- Holds up the battery of an indoor wheeled robot and lets it out downward for service.
- Datum: centre of the battery opening, on the underside of the 4 mm steel base plate, 30 mm above the floor.
- Battery: 126 (x) by 130 (y) by 72 mm, 2.3 kg. Its bottom is level with the datum face; the opening is 127 by 131. A foam pad above presses it down with up to about 100 N.
- The base plate has M4 threads at (±76, ±46) for this part.
- Four other screws, which hold a strap over the battery, end level with the datum face at (±78, ±18). They must stay clear.
- Nothing may hang lower than 25 mm above the floor, heads included.
- Damp floors; 1,000 a year.

The tray carries 23 N of battery and up to 100 N from the pad, and has only 5 mm of height for itself and its screw heads. That calls for a flat plate.

I take 2 mm DC01 sheet, laser-cut, tumbled and zinc plated against damp. Button heads 2.2 mm high bring the total to 4.2 mm, so 0.8 mm stays free. Spanning 152 mm between the screws, the plate sees about 2,740 N·mm over 130 × 2² / 6 = 87 mm³, or 31 MPa.

The outline is 168 by 130 mm. Four ears reach out to the threads. Between them the sides step in to 144 mm over a length of 64 mm, which leaves the strap's screws 4 mm clear of the edge.

The four holes are 4.5 mm, so the tray finds its threads without fitting. Nothing is bent, and one cut makes the part.

The part in CadQuery (millimetres):

```python
"""Battery tray, drawn upward from its underside at z = 0; the brief's datum lies on its upper face, at z = 2."""

import cadquery as cq

CLEAR = {2.9: 3.2, 3: 3.4, 3.5: 3.9, 4: 4.5, 4.2: 4.5, 5: 5.5, 6: 6.6, 8: 8.4}
BATTERY = (126, 130, 72)
STRAP_BOLTS = (78, 18)
TRAY_PITCH = (152, 92)
SHEET = 2

ear, waist, end, root = TRAY_PITCH[0] / 2 + 8, STRAP_BOLTS[0] - 6, BATTERY[1] / 2, TRAY_PITCH[1] / 2 - 14

result = (
    cq.Workplane("XY")
    .box(2 * ear, 2 * end, SHEET, centered=(True, True, False))
    .edges("|Z")
    .fillet(8)
    # waist between the ears
    .faces(">Z")
    .workplane()
    .pushPoints([(-ear, 0), (ear, 0)])
    .rect(2 * (ear - waist), 2 * root)
    .cutThruAll()
    .edges("|Z")
    .filter(lambda e: abs(e.Center().y) < root + 1)
    .fillet(5)
    # tray holes
    .faces(">Z")
    .workplane()
    .rarray(*TRAY_PITCH, 2, 2)
    .hole(CLEAR[4])
)
```
